The four leads of a 12 V fan, 1 A at start, have to reach a host through a 2 x 10 card-edge socket of 0.8 pitch. The socket takes a card 1.6 thick and 9 wide. Design the card; all positions are from its M3 fixing screw, y toward the socket.

The card's end belongs at y 15.5. It lies in a tray with side walls 6.9 either side of the axis, closing to 6.4 from y 8.5 on, and it may reach back to y −12. Two pins, 1.92 in diameter, stand at (−3.2, 5) and (−3.2, −7). The screw has a 7 mm washer and also grounds the card. The leads, 0.9 over the insulation, arrive from below on the right, behind y −5. The card is plugged in blind, with the host live, many times over its life. 100,000 a year.

The card's own edge is the plug, so no connector is bought. It is FR-4, 1.6 thick as the socket asks, routed from panels.

The body is 12.4 wide, which leaves 0.7 to each tray wall, and narrows through 45 degree shoulders to a tongue of 9 where the walls close in. The tongue's corners are cut by 0.5 and its end is bevelled at 30 degrees over 0.9. That leaves the tip about 0.56 thick, so it enters between the contacts and doesn't butt against them.

A round 2.0 hole on the front pin sets the position. The rear pin gets a slot 2.6 long, which stops rotation without fighting over the spacing. The screw hole is 3.2.

Four 0.8 holes for the leads sit in two staggered rows behind y −5, where the insulation of neighbouring leads has room.

Bare laminate would connect nothing, so the card has 0.035 of copper on each face, within its 1.6. Its contact fingers are 0.5 wide at 0.8 pitch, in hard gold, 0.8 µm over nickel, to stand the repeated plugging. The ground fingers start at y 14.3, just behind the bevel, and all others at 13.5, so that ground makes first and breaks last on a live host. No plating trace may remain ahead of the short fingers, so the board maker etches them off after the gold, and the socket's drawing must show that its contacts come to rest on them.

The top face is all ground: ten fingers, the black lead and a bare land 7.5 across under the screw's washer. A like land below keeps the card level. The underside takes the red lead to four fingers, about 0.25 A each at start, and the brown and yellow signal leads to one each. The red track is nowhere under 0.6 wide, where 1 A asks for about 0.3 at a rise of 10 K. The lead holes are plated through to 0.8, with solder lands 1.4 across on both faces, and solder mask covers the tracks.

The host's designer is asked to wire the socket to match. Seen from above with the socket ahead, and counted from the left, the upper contacts are all ground. Of the lower ones, 1 to 4 are 12 V, 8 is brown and 10 is yellow; the other four meet no copper.

The part in CadQuery (millimetres):

```python
"""Board."""

import math
import cadquery as cq

BOARD_T = 1.6
BOARD_W, BOARD_BACK, BOARD_NECK, TONGUE_W, TONGUE_END = 12.4, -11.5, 8.5, 9, 15.5
TONGUE_CORNER, BEVEL, BEVEL_L = 0.5, 30, 0.9
BOARD_HOLE = 3.2
PIN_HOLE = 2
PIN_SLOT = 2.6
PINS = [(-3.2, 5), (-3.2, -7)]
LEAD_HOLE = 0.8
LEADS = {"red": (0.9, -6.9), "black": (4.6, -9.6), "yellow": (3.6, -6.9), "brown": (1.9, -9.6)}
COPPER_T = 0.035  # on each face, within BOARD_T; the fingers get nickel and hard gold
GROUND_LAND, LEAD_LAND = 7.5, 1.4
FINGER_W, FINGER_PITCH, FINGER_BACK = 0.5, 0.8, 10
GROUND_START, LIVE_START = 14.3, 13.5  # ground makes first and breaks last

# Each lead's track, as y with its left and right edge there, and its fingers among the ten places
TOP = {"black": ([(-10, 4.65, 5.7), (-4.5, 4.65, 5.7), (0, -1.8, 5.7), (7, -1.8, 5.7), (8, -4, 5.7), (10.2, -4, 4)], range(10))}
BOTTOM = {
    "red": ([(-6.9, 0.3, 1.5), (-2.9, -5.7, -4.5), (7, -5.7, -4.5), (8, -5.7, -0.8), (10.2, -4, -0.8)], range(4)),
    "brown": ([(-9.6, 1.7, 2.1), (-8.2, 2.05, 2.45), (-6, 2.05, 2.45), (-4, 4.1, 4.5), (7.4, 4.1, 4.5), (9.6, 1.8, 2.2), (10.2, 1.8, 2.2)], [7]),
    "yellow": ([(-6.9, 3.4, 3.8), (-5, 4.9, 5.3), (8, 4.9, 5.3), (9.8, 3.4, 3.8), (10.2, 3.4, 3.8)], [9]),
}


def pin_holes(sketch, hole, slot):
    """Adds a round hole, and a slot that points at it, to the open sketch."""
    return (
        sketch
        .pushPoints([hole]).circle(PIN_HOLE / 2)
        .pushPoints([slot]).slot2D(PIN_SLOT, PIN_HOLE, 90)
    )


def board_outline():
    neck = BOARD_NECK + (BOARD_W - TONGUE_W) / 2
    edge = [(BOARD_W / 2, BOARD_BACK), (BOARD_W / 2, BOARD_NECK), (TONGUE_W / 2, neck), (TONGUE_W / 2, TONGUE_END - TONGUE_CORNER), (TONGUE_W / 2 - TONGUE_CORNER, TONGUE_END)]
    return edge + [(-x, y) for x, y in edge[::-1]]


def etching(tracks, start):
    """What is etched off a face, around its lands, tracks and fingers."""
    copper = [
        cq.Workplane("XY").circle(GROUND_LAND / 2),
        cq.Workplane("XY").pushPoints(list(LEADS.values())).circle(LEAD_LAND / 2),
    ]
    for way, fingers in tracks.values():
        outline = [(left, y) for y, left, _ in way] + [(right, y) for y, _, right in way[::-1]]
        places = [((k - 4.5) * FINGER_PITCH, (FINGER_BACK + start) / 2) for k in fingers]
        copper += [
            cq.Workplane("XY").polyline(outline).close(),
            cq.Workplane("XY").pushPoints(places).rect(FINGER_W, start - FINGER_BACK),
        ]
    etched = cq.Workplane("XY").box(2 * BOARD_W, 4 * TONGUE_END, COPPER_T, centered=(True, True, False))
    for shape in copper:
        etched = etched.cut(shape.extrude(COPPER_T))
    return etched


sketch = (
    cq.Workplane("XY")
    .polyline(board_outline()).close()
    .pushPoints([(0, 0)]).circle(BOARD_HOLE / 2)
)
board = (
    pin_holes(sketch, *PINS)
    .pushPoints(list(LEADS.values())).circle(LEAD_HOLE / 2)
    .extrude(BOARD_T)
)

rise = BEVEL_L * math.tan(math.radians(BEVEL))
bevel = (
    cq.Workplane("YZ", origin=(0, TONGUE_END, 0))
    .polyline([(-BEVEL_L, 0), (0, -rise), (0, rise)]).close()
    .extrude(TONGUE_W, both=True)
)

board = (
    board
    .cut(etching(BOTTOM, LIVE_START))
    .cut(etching(TOP, GROUND_START).translate((0, 0, BOARD_T - COPPER_T)))
)

result = board.cut(bevel).cut(bevel.translate((0, 0, BOARD_T)))
```
